Between two ball slides and a removable plate tray sits this support, shaken on a 1.5 mm circle at up to 1,250 rpm. Every gram of it must be counterbalanced.

Datum: front edge of the tray, mid-width, on its underside; y back, z up, mm.

- Slides: tops at z -12; M4 screws from below at x ±77, y 56 and 180.
- M5 screws under the slides, heads 9.5 across, must be reached from above at x ±77, y 28 and 208.
- Tray: 220 square. M4 studs with 5.5 mm collars, 0.8 high, at x ±99, y 110. To come off it lifts clear of the collars' seats, moves 4 back, then rises.
- Lock barrel: upright, 15 across, axis at x 0, y -7.5, from z -18 to 1.5. A mistaken pull puts 100 N on its lower end; a 1.5 mm rib, 26 long, will brace its mounting from behind.
- Side guards at x ±112.5.
- 60 °C, moist; 600 a year.

A flat sheet under the tray does most of the work, and the front edge must also reach down to the lock. I fold both from 1.5 mm 304 stainless, cut by laser. The sheet is 214 mm wide, 5.5 mm clear of each guard.

The front edge bends down in three pieces. The outer two are 16 mm lips that stiffen the edge. The middle one, 18 mm wide and 18 mm deep, is a tongue that backs the barrel down to its lower end. Narrow gaps separate it from the lips.

Since the tray has its own floor, the middle can go: a 110 x 160 mm window saves about 0.2 kg of shaken mass.

Holes of 7.1 mm take clinched standoffs to the slides, and 11 mm holes let a driver reach the screws below. The tray's collars drop into 6 mm holes, which locate it. From each a 4.5 mm slot runs back, so the tray can slide 4 mm once lifted.

The part in build123d (millimetres):

```python
"""Table. The brief's datum lies at (0, 42, 170) here; the axes run the same way."""

from itertools import pairwise
from build123d import *

DOWN = (0, 0, -1)
CUT = Mode.SUBTRACT
SIDES = (-1, 1)
CLEAR = {3: 3.4, 4: 4.5, 5: 5.5}  # clearance holes


def seat(at, out):
    return Location(Plane(at, z_dir=out))


T2 = 1.5
CARRIER_Z = 148
SLIDE_X = 77
SLIDE_Y = 48
PILLAR_AT, RAIL_AT = (22, 202), (50, 174)  # screws of the fixed and the moving rail, from the slide's front
PILLARS = [(s * SLIDE_X, SLIDE_Y + y) for s in SIDES for y in PILLAR_AT]
TABLE_POSTS = [(s * SLIDE_X, SLIDE_Y + y) for s in SIDES for y in RAIL_AT]
KEY_HOLE = 11
TABLE_X, TABLE_Y, TABLE_Z, TABLE_LIP = 107, 42, 170, 16
TRAY = 220
TRAY_Y = TABLE_Y + TRAY / 2
TRAY_STUDS, TRAY_SHIFT = [seat((s * 99, TRAY_Y, TABLE_Z), DOWN) for s in SIDES], 4  # the tray slides back from under the lock's knob
BARREL_D = 15
LOCK_AT = Vector(0, TABLE_Y - BARREL_D / 2, CARRIER_Z + 4)


def bent(along, points, t, start, end):
    """A folded strip from start to end along an axis. The points follow one face; the metal lies to their left."""
    plane = {"x": Plane.YZ.offset(start), "y": Plane.XZ.offset(-end), "z": Plane.XY.offset(start)}[along]
    face = [Vector(p) for p in points]
    left = [Vector(a.Y - b.Y, b.X - a.X).normalized() for a, b in pairwise(face)]
    other = [p + (m + n) * (t / (1 + m.dot(n))) for p, m, n in zip(face, left[:1] + left, left + left[-1:])]
    with BuildPart() as strip:
        with BuildSketch(plane) as section:
            Polygon(*face, *other[::-1], align=None)
            for p, q, (m, n) in zip(face[1:], other[1:], pairwise(left)):
                for corner, radius in zip((q, p) if m.cross(n).Z > 0 else (p, q), (t, 2 * t)):
                    fillet(section.vertices().sort_by_distance(corner)[0], radius)
        extrude(amount=end - start)
    return strip.part


def slab(xs, ys, zs):
    """A box between two values of x, of y and of z."""
    spans = (xs, ys, zs)
    return Solid.make_box(*(abs(b - a) for a, b in spans), Plane(tuple(min(s) for s in spans)))


def bores(seats, d, reach=6):
    """Holes that reach to both sides of each seat."""
    return [s * Solid.make_cylinder(d / 2, 2 * reach, Plane.XY.offset(-reach)) for s in seats]


rear = TABLE_Y + TRAY - 2
with BuildPart() as table:
    add(slab((-TABLE_X, TABLE_X), (TABLE_Y + 4, rear), (TABLE_Z - T2, TABLE_Z)))
    for x0, x1, lip in ((-TABLE_X, -11, TABLE_LIP), (-9, 9, TABLE_Z - LOCK_AT.Z), (11, TABLE_X, TABLE_LIP)):  # the middle tongue carries the lock
        add(bent("x", [(TABLE_Y + 5, TABLE_Z), (TABLE_Y, TABLE_Z), (TABLE_Y, TABLE_Z - lip)], T2, x0, x1))
    fillet(table.edges().filter_by(Axis.Y).filter_by_position(Axis.Z, LOCK_AT.Z, TABLE_Z - TABLE_LIP), 2)
    add(bores([Pos(*p, TABLE_Z) for p in TABLE_POSTS], 7.1) + bores([Pos(*p, TABLE_Z) for p in PILLARS], KEY_HOLE) + bores(TRAY_STUDS, 6), mode=CUT)
    with BuildSketch(Plane.XY.offset(TABLE_Z)):
        with Locations((0, TRAY_Y)):
            RectangleRounded(110, 160, 10)  # lightens what is shaken
        with Locations([(p.position.X, TRAY_Y + TRAY_SHIFT / 2) for p in TRAY_STUDS]):
            SlotCenterToCenter(TRAY_SHIFT, CLEAR[4], rotation=90)
    extrude(amount=-T2, mode=CUT)

result = table.part
```
